A petrol engine with the cutter on its shaft and a belt-driven generator stand on this part of a mower. From the crankshaft's axis, y forward, the engine needs three M10 bolts from below on a 203 mm circle, one straight ahead, and room for a 60 mm spigot. The generator stands 188 mm behind. It has a 36 mm boss underneath and two M8 square-neck bolts 168 mm apart across, and must slide 22 mm forward and 20 mm back. A belt guard hangs on four M6 threads, 50 mm either side, at 62 mm ahead and 250 mm behind. Two rails, 225 mm apart inside, hold the part by M10 bolts from outside, 22 mm ahead and 210 mm behind, 19 mm above the engine's seat. The rails have holes for three heights, 15 mm apart. At the lowest, the deck is 16 mm below that seat; a rib stands 138 mm ahead. A struck blade pulls 1.5 kN sideways, 121 mm below the bolts, at 3,000 rpm. 400 a year.

The pull of 1.5 kN at 121 mm tilts the bed with 182 N m, fifty times a second, so stiffness matters most. I fold a channel from 4 mm S235, 224 mm wide, which leaves 0.5 mm a side to slide between the rails. Its sides rise 35 mm above the seat. Even without the floor they keep about 1,720 mm³ at their bolt holes and see 106 MPa. A 22 mm lip closes the front edge, 13 mm short of the rib.

The sides have 12.5 mm holes for weld nuts, so the rail bolts need no spanner inside. The floor has a 64 mm hole for the spigot and three of 11 mm. Under it the engine's bolt heads keep nearly 3 mm from the deck.

Long slots let the generator slide, and the 9 mm wide ones stop its square-necked bolts from turning. A 10 mm hole above the middle of one belt run shows its tension. The guard's threads are tapped straight into the plate. Seats and clamped faces stay unpainted.

The part in build123d (millimetres):

```python
"""Engine bed. Here y = 0 lies 500 mm behind the crankshaft's axis, and z = 0 is the engine's seat. The height is changed from above, a step at a time: the front end goes up first and down last, with the other end's bolts as its hinge."""

import math
from build123d import *

DECK_T = 4
DECK_R = 4
BED_W = 224
BED_Y = (234, 625)
BED_SIDE = 35
BED_FRONT = 22
BED_BOLT_Y = (290, 522)
BED_BOLT_RISE = 19
WELD_NUT_HOLE = 12.5
ENGINE_Y = 500
ENGINE_PCD = 203
ENGINE_ANGLES = (90, 210, 330)
ENGINE_HOLE = 64
GENERATOR_EARS = 168
BELT_SLACKEN, BELT_TAKE_UP, BELT_GAUGE = 22, 20, 10  # the belt passes a rim with 20 to spare, and may stretch 6 %
ENGINE_PITCH_D = 100
GENERATOR_PITCH_D = 80
BELT_CENTRES = 188
GUARD_BOLT_X = 50
GUARD_BOLT_Y = (250, 562)
GENERATOR_Y = ENGINE_Y - BELT_CENTRES
CLEAR = {3: 3.4, 4: 4.5, 5: 5.5, 6: 6.6, 8: 9, 10: 11, 12: 12.5}
SIDES = (1, -1)
CUT = Mode.SUBTRACT


def polar(r, angle, about=(0, 0)):
    return about[0] + r * math.cos(math.radians(angle)), about[1] + r * math.sin(math.radians(angle))


def boss(d, z0, z1, *places, on=Plane.XY, mode=Mode.ADD):
    """Cylinders from z0 to z1, square to a plane."""
    with Locations(*[on.location * Pos(u, v, (z0 + z1) / 2) for u, v in places or [(0, 0)]]):
        Cylinder(d / 2, abs(z1 - z0), mode=mode)


def bore(d, z0, z1, *places, on=Plane.XY):
    boss(d, z0, z1, *places, on=on, mode=CUT)


def folded(points, t, r, on):
    """The section of a bent sheet from the corners of its middle line, with inside radius r."""
    with BuildSketch(on) as section:
        with BuildLine():
            FilletPolyline(*points, radius=r + t / 2)
        trace(line_width=t)
    return section.sketch


ALONG_Y = Plane(origin=(0, 0, 0), x_dir=(1, 0, 0), z_dir=(0, -1, 0))  # x across, height up, seen from the rear
ENGINE_HOLES = [polar(ENGINE_PCD / 2, a) for a in ENGINE_ANGLES]
GENERATOR_HOLES = [(s * GENERATOR_EARS / 2, 0) for s in SIDES]
GUARD_HOLES = [(s * GUARD_BOLT_X, y) for y in GUARD_BOLT_Y for s in SIDES]
BED_HOLES = [(y, BED_BOLT_RISE) for y in BED_BOLT_Y]

x, mid, reach = (BED_W - DECK_T) / 2, -DECK_T / 2, DECK_R + DECK_T
rear, front = BED_Y
with BuildPart() as bed:
    extrude(folded([(-x, BED_SIDE), (-x, mid), (x, mid), (x, BED_SIDE)], DECK_T, DECK_R, ALONG_Y.offset(-rear)), amount=front - reach - rear, dir=(0, 1, 0))
    lip = [(front - 2 * reach, mid), (front + mid, mid), (front + mid, BED_FRONT)]
    extrude(folded(lip, DECK_T, DECK_R, Plane.YZ), amount=BED_W / 2 - reach - DECK_T, both=True)
    bore(WELD_NUT_HOLE, -BED_W, BED_W, *BED_HOLES, on=Plane.YZ)
    with BuildSketch():
        with Locations((0, ENGINE_Y)):
            Circle(ENGINE_HOLE / 2)
            with Locations(*ENGINE_HOLES):
                Circle(CLEAR[10] / 2)
        with Locations((0, GENERATOR_Y + (BELT_SLACKEN - BELT_TAKE_UP) / 2)):  # the generator slides back to tighten the belt
            SlotCenterToCenter(BELT_SLACKEN + BELT_TAKE_UP, 44, rotation=90)
            with Locations(*GENERATOR_HOLES):  # these hold the bolts' square necks
                RectangleRounded(CLEAR[8], BELT_SLACKEN + BELT_TAKE_UP + CLEAR[8], 1)
        with Locations(((ENGINE_PITCH_D + GENERATOR_PITCH_D) / 4, ENGINE_Y - BELT_CENTRES / 2)):  # the belt is seen and gauged here
            Circle(BELT_GAUGE / 2)
        with Locations(*GUARD_HOLES):  # tapped M6
            Circle(3)
    extrude(amount=-DECK_T, mode=CUT)

result = bed.part
```
